A ring magnet has to be carried on a servo motor's shaft, true to its axis. The ring is 16.2 mm inside, 21.6 mm outside and 30.5 mm long; it is brittle, hardly grows with heat, and has eight poles with about 1 T at its surface. The shaft offers a ground seat of 11.025 mm, 32 mm long, behind a 12.5 mm collar. With the collar's face as datum, the magnet must start 1.5 mm behind it. The joint passes 1.3 N m at peak, in both directions, and the rotor may warm by 100 K. Inertia should stay low. Around the ends there is a 23.2 mm bore. The motor sells 1,200 a year, one of these in each.

The hub is a press-fitted sleeve that also closes the magnet's flux. With 1 T at the surface, half a pole brings 10.8 / 4 = 2.7 T mm, so the 2.5 mm wall runs at 1.1 T, well below saturation.

An 11 mm bore on the 11.025 mm seat gives about 120 MPa of pressure. Even at a friction of 0.1 that holds far more than 1.3 N m, without a key. It also stresses the bore to some 465 MPa (205,000 × 0.025 / 11), which mild steel wouldn't bear; 42CrMo4 bar at 30 HRC does.

The magnet's seat is 16 mm. It grows by about 0.02 mm over 100 K, and the 0.1 mm left all round takes an elastic adhesive. Filled all round, the gap could still burst the ring, because rubber hardly compresses and swells with heat itself. So silicone adhesive goes on in lengthwise stripes over half of the seat, which leaves it room to bulge, and is cured at 120 °C, about as hot as the rotor gets. At 1.3 N m the stripes carry only some 0.2 MPa of shear (1,300 / (8 × 766 mm²)). A rim, 18 mm across and 1.5 mm wide, stops the ring endwise.

Seat and bore are turned and reamed in one chucking, which keeps them concentric. That alone doesn't centre the ring, which could sit 0.1 mm off the axis in its gap: a sleeve must hold it true to the shaft's bearing journals while the adhesive cures.

The part in FreeCAD (millimetres):

```python
"""Rotor hub. A round seat for the magnet ring, with a rim for it to stop on."""

import FreeCAD as App
import Part
from FreeCAD import Vector

HOLE_EDGE = 0.2
SMALL_EDGE = 0.3
LEAD_IN = 0.5
SHEETS, SHEET_T = 61, 0.5
STACK_L = SHEETS * SHEET_T
HUB_D = 16
HUB_BORE = 11
HUB_RIM_D, HUB_RIM_W = 18, 1.5
HUB_L = STACK_L + HUB_RIM_W


def half_section(*points):
    """The face of a turned shape, from (diameter, z) corners."""
    corners = [Vector(d / 2, 0, z) for d, z in points]
    return Part.Face(Part.makePolygon(corners + corners[:1]))


hub = half_section(
    (HUB_BORE + 2 * SMALL_EDGE, 0),
    (HUB_RIM_D - 2 * HOLE_EDGE, 0),
    (HUB_RIM_D, HOLE_EDGE),
    (HUB_RIM_D, HUB_RIM_W),
    (HUB_D, HUB_RIM_W),
    (HUB_D, HUB_L - LEAD_IN),
    (HUB_D - 2 * LEAD_IN, HUB_L),
    (HUB_BORE + 2 * SMALL_EDGE, HUB_L),
    (HUB_BORE, HUB_L - SMALL_EDGE),
    (HUB_BORE, SMALL_EDGE),
).revolve(Vector(0, 0, 0), Vector(0, 0, 1), 360)

result = hub
Part.show(result)
```
